Two strips close a short strap channel on a pallet strapper: they keep a 16 × 0.8 mm polyester strap inside while it shoots through at 2 m/s, let it out sideways when it is tightened, and shut again, some 40 times an hour. The channel is 125 mm long with ends sloping inward at 45°, 18 mm wide inside, and its walls end 12.5 mm above its base. Each wall has a dovetail groove centred 12.6 mm from the channel's middle, 1.4 wide at the mouth, 2.4 at the bottom and 4.5 deep; the strap should need no more than about 1 N per millimetre of length to escape, in a hall at 5 to 40 °C, and 60 strips are needed a year.

The strip has to be soft enough to fold and lively enough to shut, again and again. TPU of 85 Shore A suits that. Root and flap have one constant section, so it is extruded and cut to length.

The root fills the dovetail and snaps in without screws. From it a flap 1.2 thick reaches inward and stops 2.5 mm short of the middle. A pair leaves a 5 mm slit, far too narrow for a 16 mm strap to slip out flat. Folded outward, the two flaps open about 21 mm, so the strap passes at full width. The peeling force is estimated at 0.5 N per millimetre and is to be tested.

The strip is 97 long, which keeps it 14 mm clear of each end, where the channel slopes away. Its ends are square, so the same piece turned round serves the other wall.

The part in CadQuery (millimetres):

```python
"""Catcher flap."""

import cadquery as cq

LANCE_TIP = -825
LANCE_TRAVEL = 1500
TRACK_H = 14
TRACK_WALL = 12.5
FLAP_T, FLAP_SLIT, FLAP_Y, FLAP_NECK, FLAP_FOOT, FLAP_ROOT = 1.2, 5, 12.6, 1.4, 2.4, 8  # each flap sits in a dovetail at FLAP_Y
BEND_R = 60
BEND_SIZE = BEND_R + TRACK_H
ARCH_RIGHT = 880
CATCHER_X = LANCE_TIP + LANCE_TRAVEL + 5
TRACK_L = ARCH_RIGHT - BEND_SIZE - CATCHER_X - 1


def dovetail():
    return [(FLAP_Y + side * wide / 2, z) for side, wide, z in ((1, FLAP_NECK, TRACK_WALL), (1, FLAP_FOOT, FLAP_ROOT), (-1, FLAP_FOOT, FLAP_ROOT), (-1, FLAP_NECK, TRACK_WALL))]


first, last = TRACK_H, TRACK_L - TRACK_H
inner, under = FLAP_Y - FLAP_NECK / 2, TRACK_H - FLAP_T

result = (
    cq.Workplane("YZ")
    .polyline([*dovetail(), (inner, under), (FLAP_SLIT / 2, under), (FLAP_SLIT / 2, TRACK_H), (inner + FLAP_NECK, TRACK_H)])
    .close()
    .extrude((last - first) / 2, both=True)
)
```
